- Two fine metering tubes feed the evaporator of a refrigerated bath. This part joins both to its single inlet and closes the space round them.
- Evaporator inlet: stainless tube, 9.5 mm outside and 8.1 mm bore, with its mouth facing down.
- Metering tubes: copper, 2.2 mm outside. They come from below, side by side, and end 11 mm inside the inlet. Their open ends must stay clear of any joining metal.
- Pressure: 18 bar at worst. In cold running it can fall below atmospheric, so a leak would draw in air.
- Temperature: refrigerant below −30 °C. The bath above the inlet reaches 200 °C.
- It meets R-134a and ester oil, and nothing moves.
- 2,000 a year.

The part is a plug with two holes, brazed to three tubes. I turn it from brass C360, which cuts cleanly and can be silver-brazed to both copper and stainless steel. The holes are drilled in a jig.

- **Plug:** 8 mm diameter and 8 mm long, with 0.05 mm all round in the inlet for the braze. The tip is chamfered to enter easily.
- **Head:** 10 mm diameter and 4 mm thick. It stops against the 9.5 mm tube's end and so sets the depth.
- **Holes:** 2.3 mm for the 2.2 mm tubes, 3.4 mm apart. This leaves 1.1 mm of brass between them and 1.15 mm outside each up to the chamfer, so neither wall is the weak one.
- **Tube ends:** they stand 3 mm beyond the plug, away from the braze that could block them.
- **Load:** 18 bar pushes with 1.8 × π/4 × 8.1² = 93 N. Over 7.5 mm of joint that is 0.5 MPa in shear.

The part in CadQuery (millimetres):

```python
"""Twin reducer."""

import cadquery as cq

LINE = (8, 0.8, 16)
CAPILLARY = (2.2, 0.6, 14)
TWIN_PITCH = 3.4
SOCKET, BRAZE_GAP = 8, 0.1
REDUCER_D = 10
REDUCER_HEAD = 4

TWIN_HOLES = [(-TWIN_PITCH / 2, 0), (TWIN_PITCH / 2, 0)]

result = (
    cq.Workplane("XY")
    .circle(REDUCER_D / 2)
    .extrude(-REDUCER_HEAD)
    .faces(">Z")
    .workplane(origin=(0, 0, 0))
    .circle(LINE[0] / 2)
    .extrude(SOCKET)
    .faces(">Z")
    .edges()
    .chamfer(0.5)
    .faces(">Z")
    .workplane(origin=(0, 0, SOCKET))
    .pushPoints(TWIN_HOLES)
    .hole(CAPILLARY[0] + BRAZE_GAP)
)
```
